A foundry robot stands on a round steel pedestal, and this part is the pedestal's top, which takes the robot's foot; 400 are needed a year. Measured from the centre, the foot has eight M24 screws on a 920 mm circle, in pairs 11° either side of 45°, 135°, 225° and 315°. Round each screw the foot stands on a boss 80 mm across, which reaches 3 mm below the rest of its underside. Each screw needs a flat seat 90 mm across and reaches 31 mm below the foot, and two locating pins with shanks 12 mm thick and 18 mm long sit on the same circle at 45° and 225°. Below is a steel shell, 1,030 mm outside with a 12 mm wall; the robot tilts the joint with 14 kN m and twists it with up to 17.5 kN m, and all eight seats must lie in one plane although the pedestal is welded.

The ring has to be welded to the shell and still give eight true seats. S235 plate welds easily, and 40 mm takes the M24 threads directly: 38 mm remains under each seat for the 31 mm of screw.

Tilting pulls a screw with up to 4×14/(8×0.92) = 7.6 kN. The screws stand 43 mm inside the shell, so the plate bends. Over the 175 mm between two screws of a pair that is 7,600×43/(175×38²/6) = 8 MPa.

The blank is plasma cut. Its 820 mm bore ends 5 mm inside the seats, and its 1,110 mm outside leaves a 40 mm ledge for the weld. Welding pulls the plate out of flat, so only eight 90 mm pads are faced afterwards, 2 mm deep, and the threads and the two 12 mm pin holes are made in the same state. The rims are broken by 0.4 mm for the hands.

The part in FreeCAD (millimetres):

```python
"""Pedestal ring."""

import math
import FreeCAD as App
import Part
from FreeCAD import Vector

RING_D, RING_BORE, RING_T, RING_SKIM = 1110, 820, 40, 2  # the pads under the feet are faced after welding
FOOT_CIRCLE = 920
EDGE = 0.4  # the break of edges that a hand meets: on plate
Z = Vector(0, 0, 1)


def polar(r, angle):
    return r * math.cos(math.radians(angle)), r * math.sin(math.radians(angle))


def round_about(z, circle, angles):
    """Points on a bolt circle."""
    return [Vector(*polar(circle / 2, a), z) for a in angles]


def pin_hole(at, d, deep, point=140):
    """A drilled hole, from its mouth downward."""
    r = d / 2
    tip = r / math.tan(math.radians(point / 2))
    wall = Part.makeCylinder(r, deep, at, -Z)
    return wall.fuse(Part.makeCone(r, 0, tip, at - Z * deep, -Z))


FOOT_ANGLES = [a + b for a in (45, 135, 225, 315) for b in (-11, 11)]
PIN_ANGLES = (45, 225)

RING_FEET = round_about(RING_T - RING_SKIM, FOOT_CIRCLE, FOOT_ANGLES)
RING_THREADS = [Part.makeCylinder(24 / 2, RING_T + 7, p, -Z) for p in RING_FEET]
RING_PADS = [Part.makeCylinder(90 / 2, RING_SKIM + 0.5, p, Z) for p in RING_FEET]
RING_PIN_HOLES = [pin_hole(p, 12, 22) for p in round_about(RING_T, FOOT_CIRCLE, PIN_ANGLES)]


def make_pedestal_ring():
    piece = Part.makeCylinder(RING_D / 2, RING_T).cut(Part.makeCylinder(RING_BORE / 2, RING_T))
    piece = piece.makeChamfer(EDGE, [e for e in piece.Edges if isinstance(e.Curve, Part.Circle)])
    for cuts in (RING_PADS, RING_THREADS, RING_PIN_HOLES):
        piece = piece.cut(cuts)
    return piece


result = make_pedestal_ring()
Part.show(result)
```
